- Stiffens a 15 mm steel deck where a steering unit swings underneath and full-depth beams can't pass.
- Spans from a main beam's face to an edge tube's face, 695 mm apart. The deck's underside is the datum for height.
- Ribs stand in pairs, 280 mm apart.
- The steering unit's highest point below the rib comes up to 76 mm under the deck at full swing.
- Taller parts of the unit swing up past the ribs' sides: one 240 mm wide midway between a pair, and flanges 330 mm apart outside it.
- Two deck stringers end on each rib's outer face, 210 and 430 mm from the main beam, and are welded to it. One rib of each pair also has a sensor bracket welded to that face.
- A foot of the load can put 74 kN midway along a pair, so 37 kN on each.
- Dry indoor use, painted with the frame.
- 240 needed a year.

Only 76 mm is free under the deck, so the rib is 70 mm deep and keeps 6 mm clear of the moving unit. Its thickness of 20 mm leaves 10 mm to the part that rises between a pair, and 15 mm to the flanges outside.

Welded to the deck, it works as the stem of a T. With 280 mm of the 15 mm plate as flange, a 20 mm thick rib has a section modulus of about 38,000 mm³ at its lower edge. If the ends are taken as hinged, 37 kN at the middle of 695 mm gives 6.4 kN m and 169 MPa. The welded ends bring it lower. S235 carries that.

A 70 × 20 mm section is stock flat bar, so the piece is one length sawn square at both ends. It needs no holes or bevels; fillet welds join it to the deck, beam, tube and stringers.

The part in OpenSCAD (millimetres):

```openscad
// Deck rib. Two carry the deck over the steering unit on each side, from the main beam to the edge tube.
//
// It is drawn lying along z, from the beam's face at 0; +x is up, so the deck's underside is at x = 35.

$fn = 96;

DECK_W = 2300;
DECK_TOP = 600;
PLATE = 15;
WEB_T = 20;
UNDER = DECK_TOP - PLATE;
BAND_W = 75;
BAND_X = DECK_W / 2 - 30;
INNER_X = BAND_X - BAND_W;
GIRDER_X = 275;
GIRDER_W = 150;
DECK_RIB_LOW = 515;
DECK_RIB_FROM = GIRDER_X + GIRDER_W / 2;
DECK_RIB = [UNDER - DECK_RIB_LOW, WEB_T, INNER_X - DECK_RIB_FROM];

// A sawn flat along z from 0.
module flat_bar(width, thickness, length) {
    translate([-width / 2, -thickness / 2, 0])
        cube([width, thickness, length]);
}

flat_bar(DECK_RIB[0], DECK_RIB[1], DECK_RIB[2]);
```
